- The first bend of a robot's wrist: it joins the forearm to the next joint and encloses two pairs of bevel gears in grease.
- Datum: the point where the two axes cross, at 60° to each other.
- Forearm: its flange meets the housing 125 mm back along the first axis, with a 226 mm spigot and twelve M8 screws on a 244 mm circle.
- Next joint: a bearing of 260 mm outside, 25 wide, begins 74 mm out along the second axis. A ring nut, M290 × 2, holds it from outside.
- Gears: up to 222 mm across, on both axes. They enter through these openings.
- Tool lines: a tube of 52 mm outside leads them round the bend, through the middle of the gears.
- The mesh must be open to inspection.
- Load: 2,600 N m peak, any direction.
- It needs a grease filling point and a zero mark for the joint. 400 a year.

The gears set the size. Round the forearm's axis the room is a barrel of 115 mm radius with a domed end, 4 mm clear of the gear's tips, and the outside has a radius of 126 mm. A cored sand casting in ductile iron makes this shape with a wall of about 11 mm. At 2,600 N m a full ring of that size is bent by about 5 MPa, so the wall serves stiffness and casting.

The axes of three openings lie in one plane, 120° apart: forearm, next joint and an oval window on the outside of the bend. The core prints through them, and the window later gives access to the mesh. It does not show it to the bare eye: the teeth mesh on the inside of the bend, straight across from the window and behind the tool lines' tube, and the smaller pair hides the larger. A flexible borescope of 6 mm reaches both, past the tube and through the 14 mm between the pairs. Six M4 threads hold its cover.

All three are turned. The forearm's bore is 226 mm, so the 222 mm gear just passes. At the joint the bearing seat lies inside and the M290 thread outside the same rim, which keeps them true to each other.

An M16 × 1.5 port takes grease, and an 8 mm reamed hole on the rim marks the zero.

CAD program (CadQuery, mm):

```python
"""Wrist housing."""

import math
import cadquery as cq


def polar(radius, degrees):
    return radius * math.cos(math.radians(degrees)), radius * math.sin(math.radians(degrees))


def circle_of(count, diameter, first=0):
    return [polar(diameter / 2, first + 360 * k / count) for k in range(count)]


def corners_of(width, depth, x=0, y=0):
    return [(x + i * width / 2, y + j * depth / 2) for i, j in ((-1, -1), (1, -1), (1, 1), (-1, 1))]


def up(z):
    """A face at height z that looks up."""
    return cq.Location((0, 0, z))


def down(z):
    """A face at height z that looks down."""
    return cq.Location((0, 0, z), (1, 0, 0), 180)


def tilt(degrees):
    return cq.Location((0, 0, 0), (0, 1, 0), degrees)


def turn(degrees):
    return cq.Location((0, 0, 0), (0, 0, 1), degrees)


def outward(radius, degrees, z=0):
    """A face on a cylinder about Z that looks outward; its x runs down the axis."""
    return turn(degrees) * cq.Location((radius, 0, z)) * tilt(90)


PITCH = {4: 0.7, 8: 1.25}
DRILL_POINT, JIG_POINT = 0.18, 0.3  # length of a 140 and a 118 degree point, in diameters
STOCK = 3  # machining stock on castings
DRAFT = 1.2
SLOPE = math.tan(math.radians(DRAFT))
CENTRE = [(0, 0)]

WRIST_BEND = 60
TILT_BEARING_OUTER, TILT_BEARING_WIDTH = 130, 25  # RB 20025
WRIST_FACE, WRIST_PILOT, WRIST_FLANGE = 125, 113, 131
WRIST_BOLTS = circle_of(12, 244, 15)
TILT_BEARING_AT = 74
TILT_BEARING_END = TILT_BEARING_AT + TILT_BEARING_WIDTH
TO_FOREARM = tilt(-WRIST_BEND) * down(0)
HOUSING_BALL = 126
WRIST_WALL = 11
RING_THREAD = 145
RING_THREAD_END, RING_SHOULDER = 80, 76
HOUSING_WINDOW = tilt(-2 * WRIST_BEND) * up(104)
OVAL = (68, 56, 46)
OVAL_RIM = 16
OVAL_BOLTS = [(-61, 0), (61, 0), *corners_of(60, 84)]
HOUSING_NECK = [(0, -HOUSING_BALL), (HOUSING_BALL, -HOUSING_BALL, -HOUSING_BALL + 1), (HOUSING_BALL, 88, -6), (WRIST_FLANGE, 96, -6), (WRIST_FLANGE, WRIST_FACE + STOCK), (0, WRIST_FACE + STOCK + 3)]
HOUSING_NECK_HOLLOW = [(0, -115), (115, -115, -114), (115, 94), (WRIST_PILOT - STOCK, 100), (WRIST_PILOT - STOCK, 180), (0, 180)]
HOUSING_BELL = [(0, -20), (120, -20), (132, 52, -12), (RING_THREAD + STOCK, 62, -5), (RING_THREAD + STOCK, TILT_BEARING_END + STOCK), (0, TILT_BEARING_END + STOCK + 3.5)]
HOUSING_BELL_HOLLOW = [(0, 0), (110, 0), (120, 56), (120, TILT_BEARING_AT + STOCK), (TILT_BEARING_OUTER - STOCK, TILT_BEARING_AT + STOCK), (TILT_BEARING_OUTER - STOCK, 150), (0, 150)]
HOUSING_END = TILT_BEARING_END - 0.5
HOUSING_BACK, PILOT_DEPTH = TO_FOREARM * up(WRIST_FACE), 32
WINDOW_FACED = [(0, 0), (100, 0), (100, 8), (0, 8)]
HOUSING_TURNED = [  # what the lathe takes off
    ([(100, TILT_BEARING_AT), (TILT_BEARING_OUTER, TILT_BEARING_AT), (TILT_BEARING_OUTER, HOUSING_END, 1), (RING_THREAD, HOUSING_END, 1.5), (RING_THREAD, RING_THREAD_END), (RING_THREAD - 1.5, RING_THREAD_END), (RING_THREAD - 1.5, RING_SHOULDER), (160, RING_SHOULDER), (160, 115), (100, 115)], up(0)),
    ([(0, -PILOT_DEPTH), (WRIST_PILOT, -PILOT_DEPTH), (WRIST_PILOT, 0, 1.5), (140, 0), (140, 8), (0, 8)], HOUSING_BACK),
    (WINDOW_FACED, HOUSING_WINDOW),
]
DATUM_5 = 115


def tapped(size, depth):
    """Half section of a blind tapped hole with its pilot drill."""
    drill = round(size - PITCH[size] + 0.01, 1)
    full = depth + 2 * PITCH[size]
    return [(0, 1), (size / 2, 1), (size / 2, -depth), (drill / 2, -depth), (drill / 2, -full), (0, -full - DRILL_POINT * drill)]


def datum(depth):
    """Half section of an 8 mm gauge hole for mastering."""
    return [(0, 1), (4, 1), (4, -depth), (0, -depth - JIG_POINT * 7.8)]


def grease_port(depth, spot_d, spot):
    """Half section of a spotfaced through port, ISO 9974 M16 x 1.5."""
    return [(0, 1), (spot_d / 2, 1), (spot_d / 2, -spot), (8, -spot), (8, -depth), (0, -depth)]


HOUSING_HOLES = [
    (tapped(8, 17), HOUSING_BACK, WRIST_BOLTS),
    (tapped(4, 6.5), HOUSING_WINDOW, OVAL_BOLTS),
    (datum(8), outward(RING_THREAD + STOCK, DATUM_5 - 180, 70.5), CENTRE),
    (grease_port(WRIST_WALL + 1, 24, 2), TO_FOREARM * outward(HOUSING_BALL, 150, 70), CENTRE),
]


def section(corners):
    """A half section; a corner's third number is its chamfer, or its radius if negative."""
    drawn = cq.Workplane("XZ").moveTo(*corners[0][:2])
    for before, corner, after in zip(corners, corners[1:], [*corners[2:], corners[0]]):
        at, size = cq.Vector(*corner[:2]), corner[2] if len(corner) > 2 else 0
        if not size:
            drawn = drawn.lineTo(at.x, at.y)
            continue
        back, ahead = ((cq.Vector(*other[:2]) - at).normalized() for other in (before, after))
        half = back.getAngle(ahead) / 2
        reach = size if size > 0 else -size / math.tan(half)
        start, end = at + back * reach, at + ahead * reach
        drawn = drawn.lineTo(start.x, start.y)
        if size > 0:
            drawn = drawn.lineTo(end.x, end.y)
        else:
            middle = at + (back + ahead).normalized() * (-size / math.sin(half) + size)
            drawn = drawn.threePointArc((middle.x, middle.y), (end.x, end.y))
    return drawn.close()


def spin(corners, place):
    """Revolves a half section about the z axis of a place."""
    turned = section(corners).revolve(360, (0, 0), (0, 1))
    return cq.Workplane(obj=turned.val().moved(place))


def mitre(window, z):
    """Takes the outside of a wrist body's bend off, to a low cone."""
    return spin([(0, z + 2), (150, z + 2 - 150 * SLOPE), (150, z + 60), (0, z + 60)], window)


def window_core(window):
    """The wrist cover's outline of four arcs, less its rim, through the wall."""
    length, width, small = (size - OVAL_RIM for size in OVAL)
    large = ((length - small) ** 2 + width**2 - small**2) / (2 * (width - small))
    x, y = (length - small) * large / (large - small), (large - width) * small / (large - small)
    core = (
        cq.Workplane("XY", origin=(0, 0, -WRIST_WALL - 6))
        .moveTo(x, -y)
        .threePointArc((length, 0), (x, y))
        .threePointArc((0, width), (-x, y))
        .threePointArc((-length, 0), (-x, -y))
        .threePointArc((0, -width), (x, -y))
        .close()
        .extrude(60)
    )
    return cq.Workplane(obj=core.val().moved(window))


above_neck = cq.Workplane("XY", origin=(0, 0, 90)).box(600, 600, 300, centered=(True, True, False))
body = (
    spin(HOUSING_NECK, TO_FOREARM)
    .cut(above_neck)
    .union(spin(HOUSING_BELL, up(0)))
    .cut(mitre(HOUSING_WINDOW, STOCK))
)

room = (
    spin(HOUSING_NECK_HOLLOW, TO_FOREARM)
    .union(spin(HOUSING_BELL_HOLLOW, up(0)))
    .cut(mitre(HOUSING_WINDOW, -WRIST_WALL - 1))
    .union(window_core(HOUSING_WINDOW))
)

housing = body.cut(room)
for corners, place in HOUSING_TURNED:
    housing = housing.cut(spin(corners, place))
for corners, face, spots in HOUSING_HOLES:
    for x, y in spots:
        housing = housing.cut(spin(corners, face * cq.Location((x, y, 0))))

result = housing
```
